This pin carries a guide roller at the top of a forklift mast's fixed stage. It must come out sideways, by hand tools, so that the moving stages can be lifted out for service.

Measure along the pin from the inner face of its support, positive toward the roller, in mm. The support is two welded plates, 20 thick each, from 0 to −40, reamed 40 in line. An M8 set screw comes down through the outer plate at −30 and can reach to 17 from the pin's axis.

The roller has its own bearing, a 40 bore and 36 width. With its packing rings it sits from 3.8 to 39.8. A moving rail passes at 40. The roller presses square to the pin with up to 34 kN, either way. Only the outer end can be reached. Two a truck make 120 a year.

The roller's middle is 21.8 mm from the support, so 34 kN bends the pin with 741 N m. At 40 mm diameter that is 118 MPa, which 42CrMo4 carries easily. The roller turns on its own bearing and nothing slides on the pin, so I leave it unhardened.

It is turned and ground to 39.95 mm, a sliding fit in the reamed plates, with 1 mm chamfers to start it. It is 78 mm long: flush with the support outside, and 2 mm short of the passing rail inside.

A groove 9 mm wide with a 34 mm root takes the tip of the M8 set screw and stops the pin from creeping out. It lies in the middle of the outer plate, away from the highest bending. The outer end has an M12 thread, 24 mm deep, so a screw or puller can draw the pin.

The model, in CadQuery:

```python
"""Roller pin."""

import cadquery as cq

PLATE_T = 20
RUN_FIT = 0.05  # comes off a pin or shaft that slides in
FLANGE_T = 20
STUB_D = 40
STUB_L = 38
PIN_GROOVE = (34, 9)
PULLER_TAP = 24


def ring(inside, outside, length):
    return cq.Workplane("XY").circle(outside / 2).circle(inside / 2).extrude(length)


back, (root, wide) = FLANGE_T + PLATE_T, PIN_GROOVE
roller_pin = (
    cq.Workplane("XY", origin=(0, 0, -back))
    .circle((STUB_D - RUN_FIT) / 2)
    .extrude(back + STUB_L)
    .edges("%CIRCLE")
    .chamfer(1)
    .faces("<Z")
    .workplane()
    .hole(12, PULLER_TAP)
    .cut(ring(root, STUB_D, wide).translate((0, 0, (PLATE_T - wide) / 2 - back)))
)

result = roller_pin
```
